- This is the axle of a small catch wheel under the nose of an indoor robot. The wheel turns on it, and the pin stands still.
- Datum: the outer face of one fork cheek. The other cheek's outer face is 21 mm away.
- Each cheek is 1.5 mm steel with a 6 mm hole.
- The wheel's hub is 17 mm wide with a 6.04 mm bore.
- Worst load: 300 N on the wheel, up and backward at 45 degrees, when it hits a door sill.
- Floors are mopped, so expect damp and dirt.
- A fitter must be able to change the wheel with hand tools. Both sides of the fork are open.
- 1,000 a year.

A plain headed pin with a retaining clip can be drawn out in seconds, so I turn one from stainless steel 1.4305, a free-cutting grade, and leave it bare. Plain steel, blackened, would miss the need on mopped floors: blackening barely holds off rust, and rust can fill the small play in the bore and seize the wheel. The stainless steel's yield strength of at least 190 MPa is ample for the load below. The clip is bought in stainless steel too, since a plain one would rust.

The shank is 5.94 mm, which slides through the 6 mm cheek holes and leaves 0.1 mm in the wheel's bore. Taken as a point load in the middle of a 19.5 mm span, 300 N gives 1,460 N mm and 71 MPa.

The head is 9.5 mm across and 2.5 mm thick, too large for the cheek hole. A 5 mm groove for a standard E-clip starts 21.6 mm from the head. That is 0.6 mm beyond the fork's width, so the clip goes on without squeezing the cheeks. A 2 mm tip beyond the groove backs the clip, and its chamfer leads the pin through both cheeks and the hub.

The part in build123d (millimetres):

```python
"""Nose pin, of stainless steel 1.4305, left bare."""

from build123d import *

CLIP = {6: (5, 11, 0.7), 15: (12, 23, 1.3)}  # DIN 6799 by shaft: groove, outside, thickness
PIN_PLAY, PIN_FLOAT, PIN_TIP, PIN_HEAD_H, PIN_HEAD_LIP = 0.06, 0.6, 2, 2.5, 1.75
FORK_W = 21
NOSE_PIN_D = 6


def nearest(sketch, point):
    return sketch.vertices().sort_by_distance(Vector(point))[0]


def outline(plane, *corners):
    """A closed outline; a third number rounds that corner."""
    with BuildSketch(plane) as profile:
        Polygon(*[c[:2] for c in corners], align=None)
        for corner in corners:
            if len(corner) > 2:
                fillet(nearest(profile, corner[:2]), corner[2])
    return profile.sketch


def turned(*profile):
    """Adds a body of revolution about Z from (radius, z) corners."""
    revolve(outline(Plane.XZ, *profile), Axis.Z)


def clip_end(d, groove_z):
    """The corners of a pin's end, from its DIN 6799 groove to its chamfered tip."""
    groove, _, clip_t = CLIP[d]
    r, land = (d - PIN_PLAY) / 2, groove_z + clip_t + 0.1
    return [(r, groove_z), (groove / 2, groove_z), (groove / 2, land), (r, land), (r, land + PIN_TIP - 0.5), (r - 0.5, land + PIN_TIP), (0, land + PIN_TIP)]


d = NOSE_PIN_D
grip = FORK_W

r, head = (d - PIN_PLAY) / 2, d / 2 + PIN_HEAD_LIP
with BuildPart() as pin:
    turned((0, -PIN_HEAD_H), (head, -PIN_HEAD_H), (head, 0), (r, 0), *clip_end(d, grip + PIN_FLOAT))

result = pin.part
```
